Accessories clamped to a patient table's side rail can slide off its foot end when the table tilts. We want a small stop there, one on each side of the table, so 600 a year.

The rail is stainless steel, 25 mm high and 10 mm thick. Its outer face has an M5 thread on the mid-line, 10 mm from the end; take that as the datum. An accessory weighs up to 10 kg and the table tilts 15 degrees, so it pushes with about 25 N. Its clamp hangs below the rail and may touch the stop up to 40 mm below the thread.

Nothing may hang lower than 70 mm below the thread, because a cover passes there. Staff brush past it, and it's wiped with disinfectant every day.

A flat tab on one screw is enough. It is 5 mm cold-rolled stainless steel 304, 14 mm wide and 52 mm long, laser cut and left bare, as this steel needs no coat against the disinfectant. The four corners of its outline are rounded to 4 mm for the people who brush past. Laser cutting leaves the edges round both faces sharp, so they are rounded to 0.5 mm as well.

The hole sits 10 mm from one end. The other end reaches 42 mm past it, so the tab hangs almost 30 mm below the rail's lower edge, where a clamp will meet it. That is well short of the 70 mm limit.

The push tries to turn the tab about its screw: 25 N x 40 mm = 1 N m. An M5 button screw, tightened to about 5 kN, holds some 3 N m by friction under head and tab, so no second screw or pin is needed as long as it stays tight. On powder coat it wouldn't: 5 kN stretch so short a screw by only some 0.015 mm, and a coat, about 0.08 mm on each face, creeps under that load. Once it has given 0.01 mm, a third of the friction is left, 1 N m, which is no more than the push. That is why the tab is bare. Smooth steel settles too, but only by about 0.008 mm at thread, head and tab together. That leaves 0.007 of the 0.015 mm, and so 1.4 N m, which is still more than the push. An M5 x 12 screw leaves 7 mm in the rail's thread.

CAD program (build123d, mm):

```python
"""Rail catch. Keeps what is clamped to a side rail from sliding off its foot end. The origin is the rail's thread, at its outer face; x runs down the tab, and z away from the rail."""

import math
from typing import NamedTuple
from build123d import *

PITCH = {3: 0.5, 4: 0.7, 5: 0.8, 6: 1, 8: 1.25, 10: 1.5, 12: 1.75, 16: 2, 20: 2.5}
CLEARANCE = {3: 3.4, 4: 4.5, 5: 5.5, 6: 6.6, 8: 9, 10: 11, 12: 13.5, 16: 17.5}
COUNTERBORE = {3: 6.5, 4: 8.5, 5: 10.5, 6: 11.5, 8: 15, 10: 18, 12: 20}
RAIL_CATCH = (52, 14, 5)  # bare stainless steel 304: a coat would creep under the screw
CUT = Mode.SUBTRACT
HERE = Location()
PLANES = {"x": (Plane.YZ, 1), "y": (Plane.XZ, -1), "z": (Plane.XY, 1)}


def outline(points):
    """A face through (u, v) corners; a third number rounds the corner, or chamfers it if negative, and ("arc", u, v) bends the side through that point."""
    if isinstance(points, Face):
        return points
    plain, edges = [p[1:] if p[0] == "arc" else p[:2] for p in points], []
    back = lambda p, q: tuple(u + (u - v) * p[2] / math.dist(p[:2], q) for u, v in zip(p[:2], q))
    points = [q for k, p in enumerate(points) for q in ([back(p, plain[k - 1]), back(p, plain[(k + 1) % len(plain)])] if p[0] != "arc" and len(p) == 3 and p[2] < 0 else [p])]
    if sum(a[0] * b[1] - a[1] * b[0] for a, b in zip(plain, plain[1:] + plain[:1])) < 0:
        points = points[::-1]
    for k, p in enumerate(points):
        if p[0] != "arc":
            q = points[(k + 1) % len(points)]
            edges.append(Edge.make_three_point_arc(p[:2], q[1:], points[(k + 2) % len(points)][:2]) if q[0] == "arc" else Edge.make_line(p[:2], q[:2]))
    face = Face(Wire(edges))
    for p in points:
        if p[0] != "arc" and len(p) == 3 and p[2]:
            face = face.fillet_2d(p[2], [min(face.vertices(), key=lambda v: math.dist((v.X, v.Y), p[:2]))])
    return face if face.normal_at().Z > 0 else -face


def rect(u0, u1, v0, v1, r=0, r1=None):
    """Corners of a rectangle, rounded by r at u0 and by r1 at u1."""
    r1 = r if r1 is None else r1
    return [(u0, v0, r), (u1, v0, r1), (u1, v1, r1), (u0, v1, r)]


def prism(axis, points, a, b, mode=Mode.ADD, at=HERE, taper=0):
    """Extrudes an outline (in y z, x z or x y) along the axis from a to b."""
    plane, sign = PLANES[axis]
    face = (at * plane.offset(sign * a).location) * outline(points)
    way = Plane(at * plane.location).z_dir * sign * math.copysign(1, b - a)
    extrude(face if face.normal_at().dot(way) > 0 else -face, amount=abs(b - a), taper=taper, mode=mode)


def block(x0, x1, y0, y1, z0, z1, r=0, mode=Mode.ADD, at=HERE):
    prism("z", rect(x0, x1, y0, y1, r), z0, z1, mode, at)


class Bolts(NamedTuple):
    """Like screws: each place is where a head bears, and its z points away from the work."""
    kind: str
    d: int
    length: float
    grip: float
    places: list
    sink: float = 0  # depth of the counterbore
    past: float = 0  # the thread runs this much further, through a wall

    def moved(self, *frames):
        return self._replace(places=[f * p for f in frames for p in self.places])

    @property
    def depth(self):
        return self.length + self.past + math.ceil(1.6 * PITCH[self.d])


def drill(*patterns, frame=HERE):
    """Cuts the clearance holes, counterbores and threads of screws; frame is the piece's place among them."""
    for b in patterns:
        r, hole, top = b.d * (0.4 if b.kind == "Forming screw" else 0.5), CLEARANCE[b.d] / 2, 0.4 * b.d
        steps = [(0, -b.depth), (r, -b.depth)]
        if b.kind == "Countersunk screw":
            steps += [(r, -b.grip), (hole, -b.grip), (hole, hole - 1.12 * b.d), (1.12 * b.d, 0), (0, 0)]
        elif not b.grip:
            steps += [(r, top), (0, top)]
        elif b.sink:
            steps += [(r, -b.grip), (hole, -b.grip), (hole, 0), (COUNTERBORE[b.d] / 2, 0), (COUNTERBORE[b.d] / 2, b.sink + top), (0, b.sink + top)]
        else:
            steps += [(r, -b.grip), (hole, -b.grip), (hole, top), (0, top)]
        tool = Solid.revolve(Plane.XZ * outline(steps), 360, Axis.Z)
        add([frame.inverse() * p * tool for p in b.places], mode=CUT)


CATCH_BOLT = Bolts("Button screw", 5, 12, RAIL_CATCH[2], [Pos(0, 0, RAIL_CATCH[2])], past=2)

length, width, t = RAIL_CATCH
with BuildPart() as part:
    block(-10, length - 10, -width / 2, width / 2, 0, t, 4)
    fillet([e for f in part.faces().filter_by(Axis.Z) for e in f.edges()], 0.5)  # staff brush past
    drill(CATCH_BOLT)

result = part.part
```
